- Keeps two batteries apart whose terminal faces look at each other across a wiring space.
- The gap is 37.2 mm, but each battery may be 1 mm longer or shorter.
- Battery faces: 90 mm wide, 70 mm high. Heights are from the battery's underside, widths from its centre.
- Live tabs lie from height 56.8 mm up, between 26 and 36 mm to each side. Their wires hang down at 30 mm to each side.
- It stands on a sticky tape, 30 mm wide, along the centre line, level with the batteries' undersides.
- If the batteries break loose in a 15 g knock, three of 1.8 kg push on it in a row.
- Near live parts, so insulating and flame-retardant.
- 6,000 a year.

Three batteries at 15 g push with 3 x 1.8 x 9.81 x 15 = 795 N. A box section carries that in its top and bottom walls, but not evenly. The batteries' middle is 35 mm up, and they bear on the flat of the box's sides, from 4 to 46 mm up, so the upper edge takes 795 x (35 - 4) / 42 = 587 N. That would squeeze a 2.5 mm top wall with 587 / (2.5 x 36) = 6.5 MPa. It would also act 2.75 mm below that wall's middle and bend it with up to 587 x 2.75 / (36 x 2.5² / 6) = 43 MPa. Together that is about 50 MPa, and ABS yields near 40 MPa, so 2.5 mm is too weak by some 10 MPa. The wall is therefore 3.5 mm thick, which brings the push within 2.25 mm of its middle: 587 / (3.5 x 36) + 587 x 2.25 / (36 x 3.5² / 6) = 23 MPa. A solid block would only add weight.

The section is 34 mm wide. Two batteries, each 1 mm too long, leave 35.2 mm, so it still drops in. It is 50 mm high and ends 6.8 mm under the tabs. At 36 mm long it leaves 12 mm on each side to the centre of the hanging wires.

An even wall and 4 mm outside corners suit extrusion. Pieces are sawn to length from flame-retardant ABS, with no other work. The flat bottom sits on the tape.

The model, in build123d:

```python
"""Bay spacer. Keeps facing batteries and their tabs apart

x runs along the batteries' width, y from battery to battery; z = 0 is at half height, 25 mm above their undersides.
"""

from build123d import *

SPACER_L, SPACER_W, SPACER_H = 36, 34, 50           # box section, with room beside it for two long batteries
SPACER_WALL, SPACER_R = 3.5, 4

with BuildPart() as spacer:
    with BuildSketch(Plane.YZ):
        RectangleRounded(SPACER_W, SPACER_H, SPACER_R)
        offset(amount=-SPACER_WALL, mode=Mode.SUBTRACT)
    extrude(amount=SPACER_L / 2, both=True)

result = spacer.part
```
